Two of these rollers guide a drive belt up to its pulley on a travelling carriage. The smooth back of the belt, 50 mm wide with steel cord, wraps each by about 118 degrees and must not be bent round less than 80 mm diameter. Each roller turns on a fixed 17 mm axle with two 6203 bearings, 40 mm outside and 12 mm wide, held between circlips 56 mm apart. The belt loads it with 3.3 kN at rest and up to 6.5 kN in acceleration, at up to about 710 rpm. The opening in the carriage is 68 mm wide, the flanged pulley keeps the belt in line, and the air is warm, up to 30 K above the workshop. Production takes 400 a year.

The belt's cord sets the diameter at 80 mm, and I go no larger, because the roller is carried and spun up with the carriage. It is turned from 6061 bar: round, light and true in few cuts.

Its length of 56 mm puts the bearings flush with its ends and leaves 3 mm beside the belt each way. The face is smooth, with no flanges, since the pulley already guides the belt.

The roller turns while the belt's pull keeps its direction, so a loose outer ring would creep in its seat. The seats are therefore bored 0.03 mm under the bearing. Over 30 K, aluminium outgrows the steel ring by about 0.013 mm on 40 mm, so the fit stays tight. Each seat is 12 mm deep and ends at a shoulder with a 35 mm bore, which supports the outer ring and clears the inner one. A 0.5 mm lead-in starts the bearing straight.

CAD program (FreeCAD, mm):

```python
"""Traverse roller."""

import FreeCAD as App
import Part
from FreeCAD import Vector

LEAD_IN = 0.5
BEARING_PRESS = 0.03
B_6203 = {"outside": 40, "width": 12}  # 2RS, clearance C3 for its tight seat
ROLLER_D = 80  # the least for the back of an HTD 8M belt with high-flex steel cord
ROLLER_L = 56


def turned(*profile):
    """Revolves an outline of (radius, z) about z."""
    points = [Vector(r, 0, z) for r, z in profile]
    face = Part.Face(Part.makePolygon(points + points[:1]))
    return face.revolve(Vector(0, 0, 0), Vector(0, 0, 1), 360)


def roller(d, length, bearing):
    """A smooth belt roller with a bearing seat in each end."""
    fit = (bearing["outside"] - BEARING_PRESS) / 2
    end = length / 2
    shoulder = length / 2 - bearing["width"]
    bore = bearing["outside"] / 2 - 2.5
    half = [
        (bore, shoulder),
        (fit, shoulder),
        (fit, end - LEAD_IN),
        (fit + LEAD_IN, end),
        (d / 2 - 0.5, end),
        (d / 2, end - 0.5),
    ]
    return turned(*half, *[(r, -z) for r, z in half[::-1]])


result = roller(ROLLER_D, ROLLER_L, B_6203)
Part.show(result)
```
